This ring frames the mouth of a centrifuge's chamber and carries the lid's seal. Heights are from the top of the housing's deck, radii from the rotor's axis.

- Deck: plastic, 3 mm thick, with an opening of 168 mm radius. Fixing is from below, through six 3.4 mm holes at 181 mm radius, 60° apart, two of them straight left and right of the axis.
- Lid: 200 mm radius, flat underside at 13 mm when shut.
- Seal: a glued sponge strip 6 mm wide, 193.8 mm in outer radius and 4.5 mm high, working at 3 mm. It presses with about 54 N in all.
- Two nuts with 9 mm washers hang under the lid, 180 mm in front of the axis and 20.5 mm either side. Their screws end at 6.3 mm.
- Swinging tube holders pass 15 mm below the deck's top.
- Spray must run back into the bowl, whose wall is at 194.5 mm radius below the deck, and must not creep under the ring.
- Wiped with 70% ethanol. 2,000 a year.

The seal needs a level seat at 10 mm: with the lid at 13 mm it is squeezed to its 3 mm. I mould the ring in ABS as an open channel, upside down, with a wall of about 2.5 mm, so the whole underside is cored out.

The inner skirt, 165 mm in radius, hangs 5 mm below the deck's top and so 2 mm below its underside. Drops fall from it into the bowl, and it stays about 10 mm above the holders. It leaves 0.6 to 0.7 mm to the deck's edge for a bead of sealant.

A lip 1.5 mm high stands just outside the seal and guides it while it is stuck down. Outside the lip the ring slopes down to 201 mm radius.

Six bosses, 6.4 mm across with 2.3 mm pilot holes, take thread-forming screws, so nothing shows from above. Two cups, 11 mm wide and 5.5 mm deep, swallow the lid's nuts and leave 1.8 mm under the screw ends. A blind cup would keep up to 0.5 mL of spray that should run back into the bowl, so an open gutter 5 mm wide leads straight back from each. Its floor falls from 4.5 mm at the cup's middle to 3.5 mm at the skirt's inner face, with 2.5 mm of wall under and beside it.

The part in CadQuery (millimetres):

```python
"""Rim. Z is the rotor's axis, and the deck's top lies at z = 165; the front is toward -Y."""

from math import cos, radians, sin, tan
import cadquery as cq

DRAFT = 0.6


def polar(r, angle):
    return r * cos(radians(angle)), r * sin(radians(angle))


def pair(x, y):
    return [(-x, y), (x, y)]


DECK_Z = 165
RIM_IN, RIM_OUT, RIM_TOP_R, RIM_Z, RIM_LIP_Z, RIM_SKIRT_Z, SHELL = 165, 201, 196, 175, 176.5, 160, 2.5
RIM_SCREWS = [polar(181, a) for a in range(0, 360, 60)]
SEAL_R = 193.8
HANDLE_SCREWS = pair(20.5, -180)
CUP_Z = 169.5
GUTTER_W, GUTTER_FALL = 5, 1 / 16


def turned(*points):
    """A solid of revolution about z, from its (r, z) outline."""
    return cq.Workplane("XZ").polyline(points).close().revolve(360, (0, 0, 0), (0, 1, 0))


def posts(places, d, z0, z1):
    """Bosses or core pins, d across at z0, with draft toward z1."""
    post = turned((0, z0), (d / 2, z0), (d / 2 - abs(z1 - z0) * tan(radians(DRAFT)), z1), (0, z1)).val()
    return cq.Workplane("XY").pushPoints(places).eachpoint(lambda loc: post.moved(loc))


def gutters(width, top, floor, end):
    """Blocks from the cups' middles straight back to y = end, with draft toward a floor that falls on the way."""
    start, half = HANDLE_SCREWS[0][1], width / 2
    foot = half - (top - RIM_SKIRT_Z) * tan(radians(DRAFT))
    across = cq.Workplane("XZ").polyline([(-half, top), (half, top), (foot, RIM_SKIRT_Z), (-foot, RIM_SKIRT_Z)]).close().extrude(RIM_OUT)
    along = cq.Workplane("YZ").polyline([(start, top), (start, floor), (end, floor - (end - start) * GUTTER_FALL), (end, top)]).close().extrude(width, both=True)
    gutter = across.intersect(along).val()
    return cq.Workplane("XY").pushPoints([(x, 0) for x, _ in HANDLE_SCREWS]).eachpoint(lambda loc: gutter.moved(loc))


slope = (RIM_OUT - RIM_TOP_R) / (RIM_LIP_Z - DECK_Z - 1.5)
under = RIM_Z - SHELL


def is_rounded(edge):
    """The two corners under the top, and the top's inner edge."""
    z = edge.Center().z
    return abs(z - under) < 0.01 or (abs(z - RIM_Z) < 0.01 and edge.radius() < RIM_IN + 1)


rim = (
    turned((RIM_IN, RIM_SKIRT_Z), (RIM_IN + SHELL - 0.3, RIM_SKIRT_Z), (RIM_IN + SHELL + 0.2, under), (RIM_OUT - SHELL - slope * (under - DECK_Z - 1.5), under),
           (RIM_OUT - SHELL, DECK_Z), (RIM_OUT, DECK_Z), (RIM_OUT - 0.03, DECK_Z + 1.5), (RIM_TOP_R, RIM_LIP_Z), (SEAL_R + 0.3, RIM_LIP_Z), (SEAL_R + 0.1, RIM_Z), (RIM_IN + 0.3, RIM_Z))
    .edges("%CIRCLE")
    .filter(is_rounded)
    .fillet(1.2)
)

result = (
    rim
    .union(posts(RIM_SCREWS, 6.4, under, DECK_Z))
    .cut(posts(RIM_SCREWS, 2.3, DECK_Z, under + 0.6))
    # cups for the nuts under the lid, and gutters that drain them through the skirt
    .union(posts(HANDLE_SCREWS, 11 + 2 * SHELL, under, CUP_Z - SHELL))
    .union(gutters(GUTTER_W + 2 * SHELL, RIM_Z - 1, CUP_Z - SHELL, -RIM_IN))
    .cut(posts(HANDLE_SCREWS, 11, RIM_Z, CUP_Z))
    .cut(gutters(GUTTER_W, RIM_Z + 1, CUP_Z, SHELL - RIM_IN))
)
```
